Five cables leave a hollow shaft in a robot's forearm. Behind this point they coil and uncoil as the shaft turns; beyond it they must lie still. Your part grips them here.

It sits in a round seat, 50 mm across and 7 mm deep, in the flange that is screwed onto the shaft's end. The seat's floor has a 36 mm bore. The shaft's end face closes the seat and has a 44 mm bore. The cables measure 5, 5, 4.5, 4.5 and 3 mm, have soft PUR jackets and already carry plugs larger than themselves.

There is grease and some oil about. One per arm, 300 arms a year.

To hold soft jackets without cutting them, the part itself should be soft: a disc of NBR, which stands grease and oil. A simple mould forms it with its holes.

It is 49.7 mm across, so it drops into the seat, and 8 mm thick in a seat of 7. When the flange is screwed down, the shaft's rim presses on the outer 2.85 mm of the disc and squeezes it by 1 mm. That displaces 420 mm³ of rubber. With holes of the cables' own size, about 160 mm³ of it would fill the 0.15 mm gap round the disc, and the rest would push the middle inward by 0.25 mm at most, or 1.1% of its 22 mm radius. A hole in rubber closes by some four times that share, so a 5 mm hole would tighten by only 0.2 mm. Cables vary by as much, and a thin one could lie loose. Each hole is therefore 0.5 mm smaller than its cable: 4.5, 4 and 2.5 mm. A cable that is 0.2 mm thin is then still 0.3 mm thicker than its hole. With the slits pressed shut, the five cables spread the disc to 49.9 mm, so it still goes into the seat.

The 2.5 mm hole is in the middle, with the other four round it at ±6 mm. All lie well inside the 36 mm bore, and at least 4.9 mm of rubber stays between the middle hole and its neighbours.

Because of the plugs, the disc is slit with a knife from each hole to the edge when it is fitted.

CAD program (build123d, mm):

```python
"""Shaft grip."""

from build123d import *

def surface(z, way=1, at=Plane.XY):
    """The plane at height z on `at`, looking up (1) or down (-1)."""
    return Plane(at.origin + at.z_dir * z, x_dir=at.x_dir * way, z_dir=at.z_dir * way)


SQUEEZE = 0.3
HOLE_SQUEEZE = 0.5  # each hole is that much smaller than its cable
WRIST_CABLES = (5, 4.5, 3, 4.5, 5)  # motor and encoder of the axis that bends the wrist, earth, encoder and motor of the axis that turns the tool
SHAFT_GRIP_D = 50
SHAFT_GRIP_T = 8
SHAFT_GRIP_HOLES = [(6, -6), (6, 6), (0, 0), (-6, -6), (-6, 6)]
UP = (Align.CENTER, Align.CENTER, Align.MIN)


def rod(d, start, end, at=Plane.XY, spots=((0, 0),), mode=Mode.ADD):
    with Locations(*(at.location * Pos(x, y, min(start, end)) for x, y in spots)):
        Cylinder(d / 2, abs(end - start), align=UP, mode=mode)


def drill(at, spots, d, depth):
    rod(d, -depth, 0, at, spots, Mode.SUBTRACT)


with BuildPart() as grip:
    rod(SHAFT_GRIP_D - SQUEEZE, 0, SHAFT_GRIP_T)
    for spot, d in zip(SHAFT_GRIP_HOLES, WRIST_CABLES):
        drill(surface(SHAFT_GRIP_T), [spot], d - HOLE_SQUEEZE, SHAFT_GRIP_T)

result = grip.part
```
